Two circuit boards hang under the roof of a crawler's sealed aluminium body. This part holds them there and lets the power converter's heat reach the roof.

Measured from the roof's face and the boards' centre, x to the crawler's left and y forward:

- Boards: 58 × 70 mm, in a stack. The first is held by four standoffs with M3 male threads 5 mm long, at x ±24.5, y ±30.5.
- Roof: M3 threads at x 0, y ±25.
- Heat path: a soft pad, 8 mm thick when free, covers x −17 to 19, y −19 to 7. Board and roof must squeeze it by about a fifth.
- Space: side walls at x ±31, a guard at y 35.5 and the rear wall at y −38. The rear corners have an 8.5 mm radius.
- The boards weigh under 0.2 kg and see knocks of 3 g. They may be taken out several times.
- 40 needed a year.

Squeezing the pad by a fifth sets the height: the board must stand 6.5 mm from the roof, which takes 19% off the 8 mm pad. Four 8 mm bosses give that height. Between them the plate is only 3.5 mm thick, which leaves 3 mm above the board for solder joints.

I print it in PA12 powder. It insulates, and plate, bosses and window come out in one piece without a tool, which suits 40 a year. Threads in nylon would wear when the boards are removed, so the bosses have 4 mm holes for melted-in M3 inserts.

The plate is 58 × 70 mm, like the boards. Its 4 mm corner radius keeps it off the rounded rear corners of the room, which a square corner would just touch. A 36 × 26 mm window lets the pad through. The two roof screws are countersunk, so that their heads stay clear of the board.

CAD program (OpenSCAD, mm):

```openscad
// Board carrier, drawn upside down: z = 0 is the roof's face, and +z runs down to the boards.

$fn = 96;

BOARD_W = 58;
BOARD_L = 70;
BOARD_CARRIER_T = 6.5;
BOARD_SCREWS = [for (u = [1, -1], v = [1, -1]) [u * 24.5, v * 30.5]];
BOARD_CARRIER_SCREWS = [[0, -25], [0, 25]];
THERMAL_PAD = [[-17, 19], [-19, 7]];
CLEARANCE = 3.4;
PLATE_T = 3.5;
eps = 0.01;

// A plate centred on the origin, its upright edges rounded.
module slab(size, r) {
    linear_extrude(size.z)
        offset(r)
            square([size.x - 2 * r, size.y - 2 * r], center = true);
}

// A through hole for a screw of diameter d, its 90 degree countersink at the top.
module countersunk(d, depth) {
    head = 2.24 * d;
    sink = (head - CLEARANCE) / 2;

    translate([0, 0, -eps])
        cylinder(d = CLEARANCE, h = depth + 2 * eps);
    translate([0, 0, depth - sink])
        cylinder(d1 = CLEARANCE, d2 = head + 2 * eps, h = sink + eps);
}

difference() {
    union() {
        slab([BOARD_W, BOARD_L, PLATE_T], 4);
        for (p = BOARD_SCREWS)
            translate(p)
                cylinder(d = 8, h = BOARD_CARRIER_T);
    }

    for (p = BOARD_SCREWS)
        translate([p.x, p.y, -eps])
            cylinder(d = 4, h = BOARD_CARRIER_T + 2 * eps);

    translate([THERMAL_PAD.x[0], THERMAL_PAD.y[0], -eps])
        cube([
            THERMAL_PAD.x[1] - THERMAL_PAD.x[0],
            THERMAL_PAD.y[1] - THERMAL_PAD.y[0],
            PLATE_T + 2 * eps
        ]);

    for (p = BOARD_CARRIER_SCREWS)
        translate(p)
            countersunk(3, PLATE_T);
}
```
